We need the housing that carries the steering pivot of a walk-behind lifting machine. An upright 40 mm kingpin turns in it through ±90° and also slides 3 mm.

The housing stands through a box beam 114.3 wide and 177.8 high with 6.35 walls, on the beam's centreline. The pin runs in two bought flanged bushes, 40 bore, 44 outside, 24 long, with flanges 53 across. Taking the beam's underside as datum, the flanges seat at 10.2 below and 187.8 above.

The tyres can push sideways with 1.5 kN at floor level, 487 below the datum. The pin must not bind, because its slide works an overload switch. Mud and rain reach the lower end, where a spring presses a steel plate, 70 across and with the pin through it, up against the bush's flange. 150 a year.

A pin that has to slide freely needs both bushes on one line, so I give the housing a single 44 mm bore from end to end.

It is turned from thick S355 tube, welded into the beam, and bored to size afterwards, because the weld would pull a finished bore out of line. The outside is 82.55 mm. That leaves a wall of 19.3 mm, stiff enough to keep the seats round, and clears the beam's inner walls by 9.5 mm a side.

The length of 198 mm puts the bush middles 174 mm apart. With 1.5 kN at the floor the lower bush takes 1.5 × 663 / 174 = 5.7 kN, which is 6 MPa on 40 × 24 mm. The ends are square, so the flanges seat flat, and 0.5 mm chamfers lead the bushes in. The housing has no seal of its own: it relies on the sprung plate to cover the lower bush against mud.

The part in FreeCAD (millimetres):

```python
"""Steering housing. z is measured up from the floor; the beam's underside, the brief's datum, lies at z = 487.2."""

import FreeCAD as App
import Part
from FreeCAD import Vector

HOUSING_D, HOUSING_Z = 82.55, (477, 675)
KINGPIN_BUSH = (40, 44, 24, 53, 2)  # bore, outside, length, flange and its thickness


def half_section(*corners):
    """The (radius, z) outline of a round piece."""
    points = [Vector(r, 0, z) for r, z in corners]
    return Part.Face(Part.makePolygon(points + points[:1]))


def ring_section(bore, outside, z0, z1, edge=0.5):
    a, b = bore / 2, outside / 2
    return half_section((a + edge, z0), (b - edge, z0), (b, z0 + edge), (b, z1 - edge), (b - edge, z1), (a + edge, z1), (a, z1 - edge), (a, z0 + edge))


# one bore right through, for a flanged bush at each end
result = ring_section(KINGPIN_BUSH[1], HOUSING_D, *HOUSING_Z).revolve(Vector(0, 0, 0), Vector(0, 0, 1), 360)
Part.show(result)
```
